- Holds the suspension's pivot axle under the body of a small guided trolley.
- Datum: middle of the axle's top face; x across, y rearward, z up, mm.
- The axle is 16 square. Two M6 screws come up through it at x ±40, and two 5 mm dowels stand 4 out of it at x ±26.
- Above is a cross wall, 2 thick at y 1 to 3, with lower edges at z 19 from x ±51 to ±120, and at z 10 between them. A shelf ahead of it lies at z 10 to 12; from y -14 back to the wall it ends at x ±54.85. Behind the wall, the underside of another shelf, 2 thick, is at z 77. It has slots of 3.25 x 10.25, the long way along y, at x ±56.5, y 15 and 48.
- Rocking arms begin at x ±62.5. Motors begin at y 81. Two cables run rearward at x ±42, z 51.
- Each arm pushes up with up to 540 N at x ±90, bumps included. Tyre forces push the axle fore and aft.
- 300 a year, indoors.

The axle's load should go straight into the cross wall, and its fore-and-aft push needs a second hold higher up. A U of 3 mm S235 does both, laser-cut, folded and welded in.

It is 116 mm wide, 4.5 mm short of the arms on each side. The web is 26 mm long and lies flat on the axle. At z 19 the sides form shoulders that bear under the cross wall, so the upward load does not hang on a weld. Behind the wall the sides rise as cheeks to the upper shelf, where two tabs each locate them. They are 57 mm long at the top, which stiffens the axle against braking. The cables pass between them.

The M6 screws enter clinch nuts in the web. One dowel has a round hole and the other a slot, so the axle is located and squared without having to match two exact centres.

The part in build123d (millimetres):

```python
"""Axle hanger. A U whose shoulders bear under the front bulkhead, and whose cheeks rise behind it to the middle shelf. The pivot axle lies under its web, at z = 0."""

from build123d import *

PLATE = 2
WELD_GAP = 0.15  # between the cross wall and the cheeks behind it
SIDES = (1, -1)  # left, right
TAB_L = 10
BULKHEAD_Y = 108
MID_SHELF_Z = 128
BAY_Y = BULKHEAD_Y - PLATE / 2
PIVOT_Y, PIVOT_Z = -110, 43
ARM_NOTCH_Z = 70
AXLE_BAR = 16
AXLE_SCREW_X = 40
DOWEL_X = 26
DOWEL = (5, 16)
DOWEL_PLAY = 0.15
HANGER_T, HANGER_W, HANGER_L, HANGER_REACH, HANGER_TAB_Y = 3, 116, 26, 60, (15, 48)
HANGER_Z = PIVOT_Z + AXLE_BAR / 2
CLINCH = {3: (4.2, 6.3, 1.5), 4: (5.4, 7.9, 2), 5: (6.4, 8.7, 2), 6: (8.7, 11, 4)}  # shank, body and height of the clinch nuts
AXLE_SCREWS = [(s * AXLE_SCREW_X, PIVOT_Y) for s in SIDES]


def folded(path, thickness, radius):
    """The section of a folded strip. One face follows the path, and the metal lies to its left."""
    path = [Vector(p) for p in path]
    left = [Vector(0, 0, 1).cross(b - a).normalized() for a, b in zip(path, path[1:])]
    mitres = [left[0], *((a + b) / (1 + a.dot(b)) for a, b in zip(left, left[1:])), left[-1]]
    other = [p + m * thickness for p, m in zip(path, mitres)]
    with BuildSketch(mode=Mode.PRIVATE) as section:
        Polygon(*path, *other[::-1], align=None)
        for k in range(1, len(path) - 1):
            outside, inside = (path[k], other[k]) if left[k - 1].cross(left[k]).Z > 0 else (other[k], path[k])
            fillet(section.vertices().sort_by_distance(inside)[0], radius)
            fillet(section.vertices().sort_by_distance(outside)[0], radius + thickness)
    return section.sketch


def holes(places, diameter):
    """Round holes as a sketch of their own, for the caller to add or subtract."""
    with BuildSketch(mode=Mode.PRIVATE) as pattern:
        with Locations(*places):
            Circle(diameter / 2)
    return pattern.sketch


half, high, ahead = HANGER_W / 2, MID_SHELF_Z - HANGER_Z, -BAY_Y + WELD_GAP - PIVOT_Y
shoulder, foot = ARM_NOTCH_Z - HANGER_Z, 3 * HANGER_T
with BuildPart() as hanger:
    with BuildSketch(Plane.XZ):
        add(folded([(-half, shoulder), (-half, 0), (half, 0), (half, shoulder)], HANGER_T, HANGER_T))
    extrude(amount=HANGER_L / 2, both=True)
    with BuildSketch(Plane.YZ.offset(-half), Plane.YZ.offset(half - HANGER_T)):
        Polygon((ahead, foot), (HANGER_L / 2, foot), (HANGER_L, shoulder), (HANGER_REACH, high - TAB_L), (HANGER_REACH, high), (ahead, high), align=None)
        with Locations(*[(y, high) for y in HANGER_TAB_Y]):
            Rectangle(TAB_L, 2 * PLATE)
    extrude(amount=HANGER_T)
    with BuildSketch():
        add(holes([(x, 0) for x, _ in AXLE_SCREWS], CLINCH[6][0]))
        with Locations((DOWEL_X, 0)):  # a hole locates the axle, and a slot clocks it
            Circle((DOWEL[0] + DOWEL_PLAY) / 2)
        with Locations((-DOWEL_X, 0)):
            SlotOverall(DOWEL[0] + 2, DOWEL[0] + DOWEL_PLAY)
    extrude(amount=HANGER_T, mode=Mode.SUBTRACT)

result = hanger.part
```
